Needed: the pivot for a hand lever that latches a drone's folding arm.

- The lever's two cheeks are 24.6 mm apart over their outsides and 14.4 mm inside, with 6.05 mm holes.
- Between them stands a fixed lug, 14 mm wide, with a 6.0 mm hole.
- The lever turns by 37°, a few times a day.
- The latch pulls on the pivot with 850 N all the time it is shut, and with up to 1.7 kN in a hard landing.
- The pin must not work out in flight vibration, yet come out in the field to change the lever.
- It gets wet with water and detergent.
- 1,200 a year.

In double shear, 1.7 kN on a 5.94 mm pin gives 850 N / 27.7 mm² = 31 MPa. Strength is no problem; wear and rust decide. I turn it from pre-hardened 42CrMo4 bar and nickel plate it. The 5.94 mm diameter leaves room for 10 µm of plating on each side in the lug's 6.0 mm hole.

A head 13 mm across and 2 mm thick rests on one cheek. Beyond the other, a groove of 5 mm diameter and 0.75 mm width takes a standard E-clip, which comes off with a screwdriver. The groove begins 24.8 mm from the head, so head and clip leave 0.2 mm of play and the lever turns freely. It lies outside the cheek, where the pin carries no shear. A 0.5 mm chamfer leads the pin through the three holes.

The part in FreeCAD (millimetres):

```python
"""Lever pin."""

import FreeCAD as App
import Part
from FreeCAD import Vector

LATCH_PIN_D = 6
LEVER_W = 24.6
LEVER_HEAD_D = 13
PIN_PLAY = 0.06


def turned(profile):
    """A solid of revolution about Z from (radius, z) points."""
    points = [Vector(x, 0, z) for x, z in profile]
    face = Part.Face(Part.makePolygon(points + points[:1]))
    return face.revolve(Vector(0, 0, 0), Vector(0, 0, 1), 360)


LEVER_CLIP_Z = -LEVER_W - 0.2

r, head, end = (LATCH_PIN_D - PIN_PLAY) / 2, LEVER_HEAD_D / 2, LEVER_CLIP_Z - 3
groove = [(r, LEVER_CLIP_Z), (2.5, LEVER_CLIP_Z), (2.5, LEVER_CLIP_Z - 0.75), (r, LEVER_CLIP_Z - 0.75)]  # DIN 6799 5

result = turned([(0, 2), (head - 0.6, 2), (head, 1.4), (head, 0), (r, 0), *groove, (r, end + 0.5), (r - 0.5, end), (0, end)])
Part.show(result)
```
